On a robot's forearm a small steel plate carries the user's electrical socket and two air fittings. Please design the seal between that plate and the casting; the air around it holds dust and oil mist.

Take the centre O of the plate's arc as datum, seen from the front. The plate is a disc of R31 about O, cut off straight 2.5 mm above O, with its two corners rounded at R2. The casting's face has the same outline. Its opening is R23.5 about O and starts 4 mm above O. Three M3 screws stand 27 mm from O, at 14°, 90° and 166°. Through the plate come an M12 socket at (-11, 12) and two M5 fittings at (4.5, 17) and (15.5, 10).

The plate should end up 0.8 mm off the casting. It comes off now and then for service. 400 a year.

Oil mist points to NBR, and a flat seal at this volume is cut from sheet with a steel-rule die. I take 1 mm sheet: drawn down to 0.8 mm it is squeezed by 20%.

The outline follows the plate. The obvious shape would be a frame round the opening, but along the straight edge the casting's face is only 1.5 mm wide. A rubber strip of 1.5 x 1 mm would stretch and tear each time the plate comes off. So I leave the middle solid and pierce it only where something passes: 12.4 mm for the socket, 5.5 mm for each air fitting and 3.4 mm for the screws. The narrow edge is then held by the sheet behind it.

The three fitting holes aren't symmetrical, so the gasket goes on only one way round.

The part in build123d (millimetres):

```python
"""Outlet gasket, seen from the front. The arc's centre O lies at (0, 47)."""

import math
from collections import namedtuple
from build123d import *

GASKET_SHEET = 1
LEAD_IN = 0.5
PITCH = {3: 0.5, 4: 0.7, 5: 0.8, 6: 1, 12: 1}
CLEAR = {3: 3.4, 4: 4.5, 5: 5.5, 6: 6.6}


def ring_of(count, across, first=0, about=(0, 0)):
    """Evenly spaced points on a bolt circle."""
    turns = [math.radians(first + 360 * k / count) for k in range(count)]
    return [(about[0] + across / 2 * math.cos(a), about[1] + across / 2 * math.sin(a)) for a in turns]


HUMP_Z = 47
HUMP_R = 31
OUTLET_THICK, OUTLET_SCREWS = 3, [ring_of(1, 54, a, (0, HUMP_Z))[0] for a in (14, 90, 166)]
OUTLET_SOCKET, OUTLET_AIR = (-11, 59), [(4.5, 64), (15.5, 57)]
Cut = namedtuple("Cut", "kind name up points d start end")  # a machined feature, entered from the side up, between two coordinates along that axis


def spot(up, point, level):
    """A point of a machined side, in the piece's coordinates."""
    u, v = point
    return Vector({"X": (level, u, v), "Y": (u, level, v), "Z": (u, v, level)}[up[1]])


def outward(up):
    return spot(up, (0, 0), 1 if up[0] == "+" else -1)


def machine(cuts):
    """Takes the seats, bores and holes out of the piece being built."""
    tools = []
    for cut in cuts:
        depth, r, inward = abs(cut.end - cut.start), cut.d / 2, -outward(cut.up)
        for point in cut.points:
            mouth = spot(cut.up, point, cut.start)
            plane = Plane(mouth, z_dir=inward)
            tools.append(Solid.make_cylinder(r, depth, plane))
            if cut.kind == "seat":
                tools.append(Solid.make_cone(r + LEAD_IN, r, LEAD_IN, plane))
            if cut.kind == "pin":
                tools.append(Solid.make_cylinder(r - 0.1, depth + 0.6, plane))
            if cut.kind == "tap":
                tools.append(Solid.make_cylinder(r - PITCH[cut.d] / 2, depth + 2 * PITCH[cut.d], plane))
    add(tools, mode=Mode.SUBTRACT)


def outline(corners):
    """A polygon of (x, y) or (x, y, corner radius)."""
    with BuildSketch() as sketch:
        with BuildLine():
            Polyline(*[c[:2] for c in corners], close=True)
        make_face()
        for corner in corners:
            if len(corner) > 2 and corner[2]:
                fillet(sketch.vertices().sort_by_distance((*corner[:2], 0))[0], corner[2])
    face = sketch.face()
    return face if face.normal_at().Z > 0 else -face


def oblong(x0, x1, y0, y1, r=0):
    return outline([(x0, y0, r), (x1, y0, r), (x1, y1, r), (x0, y1, r)])


def disc(r, at=(0, 0)):
    return Face(Wire.make_circle(r, Plane(origin=at)))


def outlet_outline(inset=0):
    with BuildSketch() as sketch:
        add(disc(HUMP_R - inset, (0, HUMP_Z)))
        add(oblong(-40, 40, HUMP_Z + 2.5 + inset / 5, 100), mode=Mode.INTERSECT)
        fillet(sketch.vertices(), 2)
    return sketch.face()


Blank = namedtuple("Blank", "face thick tapped")  # tapped: {size: points}, drilled and tapped after cutting


def pierced(face, holes=(), windows=()):
    """An outline with round holes, as (across, points), and windows."""
    with BuildSketch() as sketch:
        add(face)
        for d, points in holes:
            with Locations(points):
                Circle(d / 2, mode=Mode.SUBTRACT)
        for window in windows:
            add(window, mode=Mode.SUBTRACT)
    return sketch.face()


def outlet_plate_blank():
    return Blank(pierced(outlet_outline(), [(CLEAR[3], OUTLET_SCREWS)]), OUTLET_THICK, {5: OUTLET_AIR, 12: [OUTLET_SOCKET]})


def outlet_gasket_blank():
    return Blank(pierced(outlet_plate_blank().face, [(12.4, [OUTLET_SOCKET]), (CLEAR[5], OUTLET_AIR)]), GASKET_SHEET, {})


blank = outlet_gasket_blank()

with BuildPart() as part:
    extrude(blank.face, blank.thick, dir=(0, 0, 1))
    if blank.tapped:
        machine([Cut("tap through", "", "+Z", points, size, blank.thick, 0) for size, points in blank.tapped.items()])

result = part.part
```
